- Closes the back of a pellet grill's cooking chamber and lets the smoke out.
- Datum: x from the centreline, y forward from the outer rear face, z up from the chamber's underside.
- Side walls: inner faces at x ±316.3, tops at z 570; 3.4 mm holes at y 11, z 340, 490 and 530.
- Floor: its upturned rear edge lies inside, up to z 20, with 3.4 mm holes at x 0 and ±250, z 11.
- Occupied along both sides: legs up to z 166, a grate ledge at z 292 to 302, rails at z 380 to 469, with their lugs.
- A sensor carrier 24 wide joins the inside at x 0, z 306 to 430.
- The shut hood's rear edge hangs at z 441, 6 outside the wall; smoke leaves below it. The open hood leans on the outer face at z 263 with about 120 N.
- Gas up to 300 °C inside, rain outside.
- 2,000 a year.

The wall has to join three neighbours, miss three others and pass smoke under the hood's edge. It is 1.2 mm 430 stainless, which stands heat and weather without paint, laser cut and folded.

Each side has three separate 20 mm flanges instead of one. The gaps between them clear the grate ledge and the rail, and the lowest flange starts at z 170, above the leg. Rivets go through the upper two flanges on each side and along the floor's edge.

Sixteen slots of 55 x 8 mm give about 6,800 mm² for smoke. They lie in two groups beside the sensor carrier. Their top edge is at z 423, 18 mm below the shut hood's rear edge, so the hood leaves them open.

The top edge has no neighbour to hold it between the side walls. It folds 70 mm forward and then down in a sloping lip, which stiffens it.

CAD program (FreeCAD, mm):

```python
"""Rear wall. x and z as in the brief; y runs backward from the outer face, so the chamber lies at negative y."""

import math
import FreeCAD as App
import Part
from FreeCAD import Vector

T = 1.2
BEND = 2 * T  # outside radius of a plain bend
LAP = 20  # flanges for spot welds and rivets
RIVET_HOLE = 3.4
SIDES = (-1, 1)
WIDTH, DEPTH, HEAD_Z, WALL_TOP = 635, 590, 594, 570
LEG_PLAY = 1.5  # round each leg where it enters the head
HEAD_REAR = DEPTH + LEG_PLAY
OUT = WIDTH / 2
IN = OUT - T
FLAT = IN - BEND
RAIL_H = 82
RAIL_Z = 421
REAR_RIVETS, FLOOR_RIVETS = [(HEAD_REAR - 11, z) for z in (340, 490, 530)], [(x, 11) for x in (-250, 0, 250)]
EXHAUST_Z, EXHAUST_X = 410, 160  # below the shut hood's skirt
GRATE_Z = 295
LEG_TOP = 760


def arc(x, y, radius, start, end):
    """Arc in the XY plane about (x, y), from one angle to another in degrees."""
    angles = [math.radians(a) for a in (start, (start + end) / 2, end)]
    return Part.Arc(*[Vector(x + radius * math.cos(a), y + radius * math.sin(a), 0) for a in angles])


def profile(*steps):
    """Closed face through points and arcs, joined by straight lines."""
    ends = [(s, s) if isinstance(s, Vector) else (s.StartPoint, s.EndPoint) for s in steps]
    edges = []
    for i, step in enumerate(steps):
        if not isinstance(step, Vector):
            edges.append(step.toShape())
        edges.append(Part.makeLine(ends[i][1], ends[(i + 1) % len(ends)][0]))
    return Part.Face(Part.Wire(edges))


# wall with its top flange and sloping lip
lip = math.atan2(15, 12)
dy, dz = math.cos(lip), math.sin(lip)
run = BEND * math.tan(lip / 2)  # from the lip's corner to the start of its bend
lip_end = 90 + math.degrees(lip)
wall = profile(
    Vector(0, 0, 0),
    arc(-BEND, WALL_TOP - BEND, BEND, 0, 90),
    arc(-70 + run, WALL_TOP - BEND, BEND, 90, lip_end),
    Vector(-82, WALL_TOP - 15, 0),
    Vector(-82 + T * dz, WALL_TOP - 15 - T * dy, 0),
    arc(-70 + run, WALL_TOP - BEND, BEND - T, lip_end, 90),
    arc(-BEND, WALL_TOP - BEND, BEND - T, 90, 0),
    Vector(-T, 0, 0),
).extrude(Vector(0, 0, 2 * FLAT))
# stand the profile up in the YZ plane
wall.Placement = App.Placement(Vector(-FLAT, 0, 0), App.Rotation(Vector(1, 1, 1), 120))

# side flanges, interrupted at the grate and the rail
flanges = profile(
    Vector(-IN, -LAP, 0),
    arc(-FLAT, -BEND, BEND, 180, 90),
    arc(FLAT, -BEND, BEND, 90, 0),
    Vector(IN, -LAP, 0),
    Vector(IN - T, -LAP, 0),
    arc(FLAT, -BEND, BEND - T, 0, 90),
    arc(-FLAT, -BEND, BEND - T, 90, 180),
    Vector(-IN + T, -LAP, 0),
)
for low, high in ((LEG_TOP - HEAD_Z + 4, GRATE_Z - 8), (GRATE_Z + 12, RAIL_Z - RAIL_H / 2 - 6), (RAIL_Z + RAIL_H / 2 + 10, WALL_TOP - 24)):
    channel = flanges.translated(Vector(0, 0, low)).extrude(Vector(0, 0, high - low))
    wall = wall.fuse(channel)
wall = wall.removeSplitter()

# rivet holes through both side flanges
for y, z in REAR_RIVETS:
    wall = wall.cut(Part.makeCylinder(RIVET_HOLE / 2, WIDTH, Vector(-OUT, y - HEAD_REAR, z), Vector(1, 0, 0)))

# exhaust slots
slot = profile(
    arc((55 - 8) / 2, 0, 8 / 2, -90, 90),
    arc(-(55 - 8) / 2, 0, 8 / 2, 90, 270),
).extrude(Vector(0, 0, T))
slot = slot.rotated(Vector(0, 0, 0), Vector(1, 0, 0), 90)
for s in SIDES:
    for i in range(4):
        for j in range(2):
            x = s * EXHAUST_X + 70 * (i - 1.5)
            z = EXHAUST_Z + 18 * (j - 0.5)
            wall = wall.cut(slot.translated(Vector(x, 0, z)))

# rivet holes along the floor
for x, z in FLOOR_RIVETS:
    wall = wall.cut(Part.makeCylinder(RIVET_HOLE / 2, T, Vector(x, 0, z), Vector(0, -1, 0)))

result = wall
Part.show(result)
```
